A running robot's pelvis needs a front cover that keeps road spray off two drives and shows a race number of about 100 x 60 mm. With heights from the hip axes and the waist axis as centre, it fixes to a pillar face 62 mm ahead that has M3 threads at ±11 mm, height 160; it must clear two upright drives, 94 mm across, 62 mm to each side and 176.5 high, and a tub below them that reaches 113.5 mm to each side. The 100 mm waist turns in its top, a rear cover meets it at the waist axis, the drives below need moving air, and 30 are made a year.

At 30 a year a mould for this double-curved skin would not pay, so it is sintered in PA12 with a 2.2 mm wall, which thins to 1.8 mm where the top bends down into the flanks, and painted. The bottom is open, and the shell goes on from the front after the drives are in place.

Two bosses run from the pillar to the skin. They leave 3 mm of plastic under each M3 head, and the heads sit in wells. A raised panel, about 100 mm wide and 64 high, gives the race number a ground that curves in one direction only. It is solid, so the plastic there is up to about 7 mm thick.

The top closes over the drives and slopes down toward the flanks. Its 103 mm opening leaves 1.5 mm round the turning waist. Six slots of 16 x 4 mm beside it let the drives' warm air out. At the rear cover the edge stands back 0.2 mm, half of a 0.4 mm seam.

The part in build123d (millimetres):

```python
"""Front pelvis shell."""

import functools
import math
from bisect import bisect
from itertools import accumulate
from types import SimpleNamespace as Sizes
from build123d import *

CLEARANCE = {2.5: 2.9, 3: 3.4, 4: 4.5, 5: 5.5, 6: 6.6}
CAP_HEAD = {2.5: 4.5, 3: 5.5, 4: 7, 5: 8.5, 6: 10}  # ISO 4762
WALL = 2.2  # sintered shells
SEAM = 0.4  # between two shells
SHELL_SEAT = 3  # plastic under a shell screw
PILLAR = Sizes(x0=34, x1=62, y=20, top=171, screw=(44, 13.5), seat=137.5, window_z=134, window=(38, 13), shell=(11, 160))
YOKE = Sizes(od=100, bore=94.4, pad_from=214, top=240, pad_y=31, screw_y=25, screw_z=(221, 234))
PELVIS_ROWS = [(z, back, front, -half, half, (2.6, 2.2)) for z, back, front, half in ((90, -76, 66, 117), (105, -81, 67, 120), (135, -85, 68, 124), (165, -85, 68, 124), (204, -82, 67, 122))]
PELVIS_DOME = [(52, 191), (106, 178, 80), (140, 142)]  # radius and height of its top
BIB = Sizes(x=72, half=56, low=112, top=176)  # carrier of the race number
MANIFOLD = Sizes(x=-86, deep=32, half=30, low=154, top=186, grip=33.5, pitch=16, collet=13)  # four push-in ports on each end, two on top
JUNCTION = Sizes(x=-88, deep=30, half=36, low=110, top=150, foot=(15, 6), screw=(11, 122), yaw_way=(58, 143))  # fuses and inertial unit, on the rear pillar
PELVIS_VENTS, PELVIS_VENT = [(66, 22), (66, 32), (66, 42)], (16, 4)  # in its top, beside the waist: radius and angle from the flank
UP = Rot(0, 0, 0)
FRONT = Rot(0, 90, 0)
BACK = Rot(0, -90, 0)
CUT = Mode.SUBTRACT


def polar(radius, angle):
    return radius * math.cos(math.radians(angle)), radius * math.sin(math.radians(angle))


def at(facing, *points):
    """Places whose Z looks the way of facing: the mouths of holes, the seats of screws."""
    return [Pos(*p) * facing for p in points]


def disc(x, y, radius):
    return Face(Wire.make_circle(radius, Plane((x, y, 0))))


def outline(points):
    """A face from corners (x, y) and rounded corners (x, y, radius)."""
    spans = []
    for before, p, after in zip([points[-1], *points], points, [*points[1:], points[0]]):
        here = Vector(*p[:2])
        u, v = (Vector(*before[:2]) - here).normalized(), (Vector(*after[:2]) - here).normalized()
        half, radius = math.radians(u.get_angle(v)) / 2, p[2] if len(p) > 2 else 0
        back = radius / math.tan(half)
        spans.append((here + u * back, here + (u + v).normalized() * (radius / math.sin(half) - radius), here + v * back) if radius else (here, None, here))
    return closed(spans)


def belt(circles):
    """A face inside a belt laid anticlockwise round circles (x, y, radius); a negative radius is a hollow."""
    runs = []
    for a, b in zip(circles, [*circles[1:], circles[0]]):
        angle = math.degrees(math.atan2(b[1] - a[1], b[0] - a[0]) - math.acos((a[2] - b[2]) / math.dist(a[:2], b[:2])))
        runs.append(angle)
    spans = []
    for (x, y, r), come, go in zip(circles, [runs[-1], *runs], runs):
        sweep = (go - come) % 360 if r > 0 else -((come - go) % 360)
        spans.append(tuple(Vector(x, y) + Vector(*polar(r, come + sweep * t)) for t in (0, 0.5, 1)))
    return closed(spans)


def closed(spans):
    edges = []
    for (a, mid, b), following in zip(spans, [*spans[1:], spans[0]]):
        if mid is not None:
            edges.append(Edge.make_three_point_arc(a, mid, b))
        if (following[0] - b).length > 1e-6:
            edges.append(Edge.make_line(b, following[0]))
    face = Face(Wire(edges))
    return face if face.normal_at().Z > 0 else -face


def box(x0, x1, y0, y1, radius=0):
    return outline([(x, y, radius) for x, y in ((x0, y0), (x1, y0), (x1, y1), (x0, y1))])


def slot(x, y, length, width, angle=0):
    dx, dy = polar((length - width) / 2, angle)
    return belt([(x - dx, y - dy, width / 2), (x + dx, y + dy, width / 2)])


def slab(sketch, axis, start, end, mode=Mode.ADD):
    """Extrudes sketches along an axis: (y, z) along X, (x, z) along Y, (x, y) along Z."""
    plane, way = {"X": (Plane.YZ, Vector(1, 0, 0)), "Y": (Plane.XZ, Vector(0, 1, 0)), "Z": (Plane.XY, Vector(0, 0, 1))}[axis]
    faces = [face for one in (sketch if isinstance(sketch, list) else [sketch]) for face in one.faces()]
    extrude([Pos(way * min(start, end)) * (plane * face) for face in faces], abs(end - start), dir=way, mode=mode)


def broken(profile):
    """A turned profile (diameter, z) as (radius, z); a third number chamfers that corner."""
    corners, points = [Vector(p[0] / 2, p[1]) for p in profile], []
    for k, p in enumerate(profile):
        neighbours = (corners[k - 1], corners[(k + 1) % len(profile)])
        points += [corners[k] + (n - corners[k]).normalized() * p[2] for n in neighbours] if len(p) > 2 else [corners[k]]
    return [(round(p.X, 4), round(p.Y, 4)) for p in points]


def spun(profile, places=(UP,), mode=Mode.ADD):
    """Revolves a profile about Z, at each place."""
    shape = Solid.revolve(Plane.XZ * outline(broken(profile)), 360, Axis.Z)
    add([place * shape for place in places], mode=mode)


def tube(outside, inside, z0, z1):
    return [(inside, z0), (outside, z0), (outside, z1), (inside, z1)]


def drilled(places, d, depth, above=0.0):
    spun(tube(d, 0, -depth, above), places, CUT)


def counterbored(places, d, depth, above):
    head = CAP_HEAD[d] + 1
    spun([(0, above), (head, above), (head, 0), (CLEARANCE[d], 0), (CLEARANCE[d], -depth), (0, -depth)], places, CUT)


def section(z, x0, x1, y0, y1, front, rear, widest):
    """An outline at height z; fullness 2 is an ellipse and 6 nearly square."""
    y, half, edges = (y0 + y1) / 2, (y1 - y0) / 2, []
    mid = (x0 + x1) / 2 if widest is None else widest
    for deep, power, way in ((x1 - mid, front, 1), (x0 - mid, rear, -1)):
        turns = [k * math.pi / 400 for k in range(401)]
        fine = [Vector(mid + deep * (math.sin(t) ** (2 / power) if 0 < k < 400 else 0), y - way * half * math.copysign(abs(math.cos(t)) ** (2 / power), math.cos(t)), z) for k, t in enumerate(turns)]
        run = [0, *accumulate((b - a).length for a, b in zip(fine, fine[1:]))]
        spots = [(bisect(run, s := run[-1] * k / 14) - 1, s) for k in range(1, 14)]
        points = [fine[0], *(fine[i] + (fine[i + 1] - fine[i]) * ((s - run[i]) / (run[i + 1] - run[i])) for i, s in spots), fine[-1]]
        edges.append(Edge.make_spline(points, [Vector(w * way * run[-1] / 14, 0, 0) for w in (1, -1)], parameters=list(range(15)), scale=False))
    return Wire(edges)


def even(rows):
    """Rows at even steps, on curves that pass through the given ones and never overshoot them."""
    steps = [math.hypot(b[0] - a[0], max(abs(v - u) for u, v in zip(a[1:5], b[1:5]))) for a, b in zip(rows, rows[1:])]
    rates = [[(v - u) / h for u, v in zip(a, b)] for a, b, h in zip(rows, rows[1:], steps)]
    slopes = [rates[0], *([2 * p * q / (p + q) if p * q > 0 else 0 for p, q in zip(a, b)] for a, b in zip(rates, rates[1:])), rates[-1]]
    out, count = [], min(max(round(sum(steps) / 14), 12), 30)
    for i in range(count):
        s, k = i * sum(steps) / (count - 1), 0
        while k < len(steps) - 1 and s > steps[k]:
            s, k = s - steps[k], k + 1
        t, h = s / steps[k], steps[k]
        out.append([(1 + 2 * t) * (1 - t) ** 2 * a + t * (1 - t) ** 2 * h * p + t * t * (3 - 2 * t) * b + t * t * (t - 1) * h * q for a, b, p, q in zip(rows[k], rows[k + 1], slopes[k], slopes[k + 1])])
    return out


def skin(rows, wall=0.0, ends=(-1, 1), widest=None):
    """A smooth body along Z through rows. With wall, the room inside it, whose first and last row move along Z by ends."""
    rows = [[*r[:5], *(r[5] if isinstance(r[5], tuple) else (r[5], r[5]))] for r in rows]
    if wall:
        near = [(rows[max(k - 1, 0)], rows[min(k + 1, len(rows) - 1)]) for k in range(len(rows))]
        rows = [[r[0], *(r[i] + wall * math.hypot(1, (b[i] - a[i]) / (b[0] - a[0])) * (1 if i % 2 else -1) for i in range(1, 5)), *r[5:]] for r, (a, b) in zip(rows, near)]
        rows[0][0] += ends[0]
        rows[-1][0] += ends[1]
    return Solid.make_loft([section(*r, widest) for r in even(rows)])


def screw_bosses(places, d=10):
    """Leaves bosses standing in a shell's room, from the frame out to the wall."""
    spun(tube(d, 0, -SHELL_SEAT, 70), places, CUT)


def screw_wells(places):
    counterbored(places, 3, SHELL_SEAT + 1, 80)


def pillar_taps(way, out=0.0):
    return at(FRONT if way > 0 else BACK, *[(way * (PILLAR.x1 + out), side * PILLAR.shell[0], PILLAR.shell[1]) for side in (-1, 1)])


def pelvis_shell_screws():
    return pillar_taps(1, SHELL_SEAT)


def pelvis_body(wall):
    top = [(r, z - 1.2 * wall, *round_) for r, z, *round_ in PELVIS_DOME]
    with BuildPart(mode=Mode.PRIVATE) as part:
        add(skin(PELVIS_ROWS, wall, (-1, 0), widest=-4))
        revolve(Plane.XZ * outline([(0, 220), (0, top[0][1]), *top, (top[-1][0], 220)]), Axis.Z, mode=CUT)
    return part.part


def junction_foot(play=0.0):
    (half, high), z = JUNCTION.foot, JUNCTION.screw[1]
    return box(-half - play, half + play, z - high - play, z + high + play, 3)


@functools.cache
def pelvis_skin():
    with BuildPart() as part:
        add(pelvis_body(0))
        slab(outline([(40, -BIB.half), (BIB.x - 9, -BIB.half, 4), (BIB.x, -30, 60), (BIB.x, 30, 60), (BIB.x - 9, BIB.half, 4), (40, BIB.half)]), "Z", BIB.low, BIB.top)
        slab(box(-24, 24, MANIFOLD.low - 1, MANIFOLD.low + 14, 3), "X", MANIFOLD.x, -60)
        with BuildPart(mode=CUT):
            add(pelvis_body(WALL))
            screw_bosses([*pelvis_shell_screws(), *pillar_taps(-1, SHELL_SEAT)], 9)
        slab(disc(0, 0, YOKE.od / 2 + 1.5), "Z", YOKE.pad_from - 40, YOKE.pad_from, CUT)
        screw_wells(pelvis_shell_screws())
        drilled(pillar_taps(-1, 30), CLEARANCE[3], 31)
        slab(junction_foot(0.5), "X", -95, -60, CUT)
        for side in (-1, 1):
            slab(slot(side * JUNCTION.yaw_way[0], JUNCTION.yaw_way[1], 24, 9), "X", -95, -55, CUT)
            slab([slot(*polar(radius, side * (90 - angle)), *PELVIS_VENT, side * (90 - angle)) for radius, angle in PELVIS_VENTS], "Z", PILLAR.top + 6, YOKE.pad_from, CUT)
    return part.part


way = 1

with BuildPart() as part:
    add(pelvis_skin())
    split(bisect_by=Plane.YZ.offset(way * SEAM / 2), keep=Keep.TOP if way > 0 else Keep.BOTTOM)

result = part.part
```
